We need 960 of these a year: wheels that run in pairs inside a robot's rubber track, one on each side of the belt's guide teeth. Seen from the belt's middle plane, the teeth reach out to 25 mm and the belt to 55 mm. The wheel rolls on the belt's inside at 90 mm diameter and turns together with a 12.01 mm axle. Its inner face bears on a ball bearing's inner ring, 17 mm across, at 26 mm; a nut or axle head, 18 to 28 mm across, holds it at 38 mm. With the robot about to tip, one wheel carries 280 N. It works wet, in grit and mud, and should add little mass.

I turn the wheel from acetal bar. Acetal does not rust and takes up little water, so the bore keeps its size, and turning needs no mould.

The bore is 11.93 mm, which gives 0.08 mm of press on the axle. It is 12 mm long, and its middle lies 7.5 mm inside the rim's, so 280 N also tilts the wheel on the axle. The load and its tilt together make about 9 MPa at the bore's end. The press itself adds about 12 MPa when new, so the bore sees up to about 21 MPa. That is a third of acetal's yield strength of some 65 MPa, so it holds. A small boss, 17 mm across, stands 1 mm out of the inner side. It touches the bearing's inner ring and keeps the wheel off the outer one.

The rim runs from 27 to 52 mm. Its inner side passes the guide teeth with 2 mm to spare, so the teeth keep the belt on track without rubbing all the time. Its outer edge stays 3 mm inside the belt's.

To save mass the outer side is dished, down to a web 11 mm thick, and six 16 mm holes go through the web. The dish also gives the nut its place inside the wheel's width.

The part in CadQuery (millimetres):

```python
"""Wheel."""

import cadquery as cq

BEARINGS = {"3200": (10, 30, 14), "F6001": (12, 28, 8), "6205": (25, 52, 15), "6802": (15, 24, 5), "6805": (25, 37, 7)}
JOURNAL_GRIP = 0.01
PLASTIC_GRIP = 0.08
SEAT_GRIP = {"32": 0.02, "F6": 0.02, "62": 0.02, "68": 0.01}  # by series: thin rings take less
SEATS = {number: (bore + JOURNAL_GRIP, d - SEAT_GRIP[number[:2]], width) for number, (bore, d, width) in BEARINGS.items()}
WHEEL_R = 45
WHEEL_WEB = 38
WHEEL_HUB = 26

bore = SEATS["F6001"][0] - PLASTIC_GRIP
profile = [
    (bore / 2, WHEEL_HUB + 0.3),
    (bore / 2 + 0.3, WHEEL_HUB),
    (17 / 2, WHEEL_HUB),
    (19 / 2, 27),
    (WHEEL_R - 1.5, 27),
    (WHEEL_R, 27 + 1.5),
    (WHEEL_R, 52 - 1.5),
    (WHEEL_R - 1.5, 52),
    (78 / 2, 52),
    (72 / 2, WHEEL_WEB),
    (bore / 2 + 0.3, WHEEL_WEB),
    (bore / 2, WHEEL_WEB - 0.3),
]
wheel = cq.Workplane("XZ").polyline(profile).close().revolve(360, (0, 0, 0), (0, 1, 0))
holes = (
    cq.Workplane("XY")
    .workplane(offset=27)
    .polarArray(52 / 2, 0, 360, 6)
    .circle(16 / 2)
    .extrude(WHEEL_WEB - 27)
)

result = wheel.cut(holes)
```
